- Rear cover of a small controller in a cabinet door. It protects the circuit board from behind, and together with the front bezel it holds controller and board to the door.
- Datum: the door's outer face, at the centre of its cut-out. Depths run inward.
- Door: 1.21 mm steel with a cut-out of 88 × 76 mm, corners 2 mm.
- Board: 82 × 70 mm, its back at 4.6 mm depth. Four holes on 72 × 60 mm line up with the bezel's screw posts, which take 2.9 mm tapping screws from behind.
- Parts on the board's back need 12 mm of depth.
- Seen from the front: a buzzer at 31 mm right and 3 mm up, which must be heard, and a ribbon cable at 10 mm right and 28 mm down.
- Room behind the door: 40 mm.
- Near mains wiring, so it must not feed a flame.
- 800 a year.

Posts, ribs, lip and openings in one piece call for moulding, and flame-retardant ABS meets the fire demand. The walls are 2 mm.

The cover is a tub 22 mm deep, which leaves 15.4 mm behind the board. Its mouth fits into the door's cut-out with about 0.2 mm of play and so centres itself. A lip 3.5 mm wide bears on the door's inside. The corner between lip and mouth has a radius of only 0.1 mm, less than the play: on one of 0.5 mm, as the posts have at their feet, the cut-out's edge would ride and hold the lip about 0.1 mm off the door, and the posts as far off the board. As the screws draw cover and bezel together, the door is clamped between them and needs no screw holes.

Four hollow posts reach from the floor to the board and press it against the bezel's posts. The screws run through them. Ribs tie each post to the wall; they taper from 1.5 mm thick at the floor to 1.2 mm at the top. At the floor that is three quarters of the wall, above the usual 60%, so the outside may sink slightly there, which shows only inside the cabinet.

Three slots of 14 × 3 mm let the buzzer out, and a 24 × 11 mm port passes the ribbon. All walls taper from the parting at the lip's face.

CAD program (CadQuery, mm):

```python
"""Controller cover. Its mouth locates in the door's cut-out; its lip clamps the door against the bezel, and its posts the board."""

import math
import cadquery as cq

G18 = 1.21
CLEAR = {3: 3.4, 4: 4.5, 5: 5.5, 6: 6.6, 8: 9, 12: 12.5, 16: 16.4, 20: 20.4}  # clearance holes
BOARD_T = 1.6
RIBBON_TO = (10, -28)
PANEL_SCREWS = (72, 60)
PANEL_BOARD_Z = -3
PANEL_CUTOUT, PANEL_DEEP = (88, 76), 22
BUZZER_AT, SOUND_SLOT, SOUND_PITCH = (31, 3), (14, 3), 6
PLASTIC_T = 2
COVER_LIP = 3.5
LIP_ROOT = 0.1  # less than the mouth's play, so that the door's edge clears it
RIB_W = 1.3
RIBBON_PORT = (24, 11)


def corners(w, h, at=(0, 0)):
    return [(at[0] + i * w / 2, at[1] + j * h / 2) for i, j in ((-1, -1), (1, -1), (1, 1), (-1, 1))]


def oblong(w, h, r, z):
    u, v, k = w / 2, h / 2, r * (1 - math.sqrt(0.5))
    return (
        cq.Workplane("XY", origin=(0, 0, z))
        .moveTo(-u, r - v)
        .threePointArc((k - u, k - v), (r - u, -v))
        .lineTo(u - r, -v)
        .threePointArc((u - k, k - v), (u, r - v))
        .lineTo(u, v - r)
        .threePointArc((u - k, v - k), (u - r, v))
        .lineTo(r - u, v)
        .threePointArc((k - u, v - k), (-u, v - r))
        .close()
        .val()
    )


def tub(size, *levels):
    """A loft through rounded oblongs, each given as (z, inset from the size, corner radius)."""
    sections = [oblong(size[0] - 2 * inset, size[1] - 2 * inset, r, z) for z, inset, r in levels]
    return cq.Workplane(obj=cq.Solid.makeLoft(sections, True))


def around_mouth(z):
    """Selects the edges where the lip meets the tub's wall at height z."""
    u, v = PANEL_CUTOUT[0] / 2 + 0.5, PANEL_CUTOUT[1] / 2 + 0.5
    return cq.selectors.BoxSelector((-u, -v, z - 0.5), (u, v, z + 0.5), boundingbox=True)


t, floor, board = PLASTIC_T, PLASTIC_T - PANEL_DEEP, PANEL_BOARD_Z - BOARD_T
rib_top = floor + 5 * t
rib = [(s * w / 2, z) for s, w, z in ((-1, RIB_W + 0.2, floor - 1), (1, RIB_W + 0.2, floor - 1), (1, RIB_W - 0.1, rib_top), (-1, RIB_W - 0.1, rib_top))]


def in_hollow(edge):
    """Whether an edge lies in a corner round a post and its rib, but not along the rib's top."""
    box, centre = edge.BoundingBox(), edge.Center()
    x = math.copysign(PANEL_SCREWS[0] / 2, centre.x)
    y = math.copysign(PANEL_SCREWS[1] / 2, centre.y)
    near_post = (
        x - 3.8 < box.xmin and box.xmax < x + 3.8
        and y - 6.5 < box.ymin and box.ymax < y + 6.5
        and floor - 0.5 < box.zmin and box.zmax < rib_top + 0.5
    )
    return near_post and (centre.z < rib_top - 0.1 or box.ylen < 1)


part = tub(PANEL_CUTOUT, (-PANEL_DEEP, 0.6, 3), (-G18, 0.2, 3), (0, 0.25, 3))
part = part.edges("<Z").fillet(t)
part = part.union(tub(PANEL_CUTOUT, (-G18 - t, -COVER_LIP, 5), (-G18, -COVER_LIP - 0.05, 5)))
part = part.edges(around_mouth(-G18 - t)).fillet(t / 2)
part = part.edges(around_mouth(-G18)).fillet(LIP_ROOT)

room = tub(PANEL_CUTOUT, (floor, t + 0.6, 1), (0, t + 0.2, 1))
part = part.cut(room.edges("<Z").fillet(t / 4))

for x, y in corners(*PANEL_SCREWS):
    post = cq.Solid.makeCone(3.5, 3.2, board - floor, cq.Vector(x, y, floor), cq.Vector(0, 0, 1))
    start, end = sorted((y, math.copysign(PANEL_CUTOUT[1] / 2 - t, y)))
    web = cq.Workplane("XZ", origin=(x, start, 0)).polyline(rib).close().extrude(start - end)
    hole = cq.Solid.makeCone(CLEAR[3] / 2, CLEAR[3] / 2 + 0.25, PANEL_DEEP, cq.Vector(x, y, -PANEL_DEEP), cq.Vector(0, 0, 1))
    part = part.union(cq.Workplane(obj=post)).union(web).cut(cq.Workplane(obj=hole))

part = part.edges().filter(in_hollow).fillet(t / 4)

ribbon_port = (
    cq.Workplane("XY", origin=(*RIBBON_TO, -PANEL_DEEP))
    .box(*RIBBON_PORT, t, centered=(True, True, False))
    .edges("|Z")
    .fillet(2)
)
part = part.cut(ribbon_port)
for k in (-1, 0, 1):
    sound_slot = (
        cq.Workplane("XY", origin=(BUZZER_AT[0], BUZZER_AT[1] + k * SOUND_PITCH, -PANEL_DEEP))
        .box(*SOUND_SLOT, t, centered=(True, True, False))
        .edges("|Z")
        .fillet(1)
    )
    part = part.cut(sound_slot)

result = part
```
